The head of a bench screen printing press is built around one horizontal beam, with a spring plate on its rear end, a front plate 177 mm ahead of that end, and a 40 mm square column under it, centred 87 mm ahead. Two hinge cheeks, 60 mm apart inside, are held against its sides by M8 cross bolts 36 and 86 mm ahead, 15 mm above its underside, and must place the pivot closely; from above it holds an M8 stop bolt 157 mm ahead, whose tip comes out below when it is screwed in, and an M6 stop bolt 27 mm ahead, whose tip must be halted 27.5 mm below the beam's top. The front plate tips forward with up to 90 N m, and springs pull the rear plate forward with 528 N, 68.5 mm above the beam; 8,000 are needed a year, for indoor use with damp wiping.

Column, plates, cheeks and stops all meet this piece, and a tube offers flat faces on all sides. It is 60 x 30 x 2.5 mm, sawn to 177 mm, so the cheeks lie directly on its side walls and the plates close its ends.

The column is 10 mm narrower on each side. Its load therefore bends the beam's floor before it reaches the side walls, and I chose S355 for that.

The cheeks' holes are 8.4 mm, close on M8, because they place the pivot. A 2.5 mm wall would hold only two turns of an M8 thread, so the stops run in rivet nuts, in holes of 11 and 9 mm. The 11 mm hole goes through the floor too and lets the long bolt pass. The 9 mm hole is in the top only: the whole floor below it halts the M6 bolt.

At the 11 mm holes the section bears about 90,000 / 3,430 = 26 MPa.

The part in build123d (millimetres):

```python
"""Beam. z runs forward from the spring plate."""

from build123d import *

TUBE_R = 3
SIDES = (-1, 1)
BEAM, BEAM_FRONT, BEAM_L, BEAM_Z = (60, 30, 2.5), 40, 177, 187
BEAM_REAR = BEAM_FRONT + BEAM_L
PIVOT_Y, PIVOT_Z = 156, 270
CHEEK_BOLTS = 50
CHEEK_HOLE = 8.4  # close holes in cheeks and beam place the pivot
UP_STOP_Y, DOWN_STOP_Y = 190, 60
RIVET_NUTS = {6: (9, 13, 15.5, 6.5), 8: (11, 16, 18, 8)}  # hole, head, length, thread
UP = (Align.CENTER, Align.CENTER, Align.MIN)
CHEEK_HOLES = [(s * CHEEK_BOLTS / 2, BEAM_Z - PIVOT_Z) for s in SIDES]


def tube(section, length):
    width, height, wall = section
    with BuildPart() as bar:
        with BuildSketch():
            RectangleRounded(width, height, TUBE_R)
            RectangleRounded(width - 2 * wall, height - 2 * wall, TUBE_R - wall, mode=Mode.SUBTRACT)
        extrude(amount=length)
    return bar.part


with BuildPart() as beam:
    add(tube(BEAM, BEAM_L))
    with Locations(*[Plane.YZ.shift_origin((0, 0, BEAM_REAR - PIVOT_Y + x)) for x, _ in CHEEK_HOLES]):
        Hole(CHEEK_HOLE / 2)
    with Locations(Plane.ZX.shift_origin((0, 0, BEAM_REAR - DOWN_STOP_Y))):
        Hole(RIVET_NUTS[8][0] / 2)
    with Locations(Plane.ZX.shift_origin((0, 0, BEAM_REAR - UP_STOP_Y))):
        Cylinder(RIVET_NUTS[6][0] / 2, BEAM[1], align=UP, mode=Mode.SUBTRACT)

result = beam.part
```
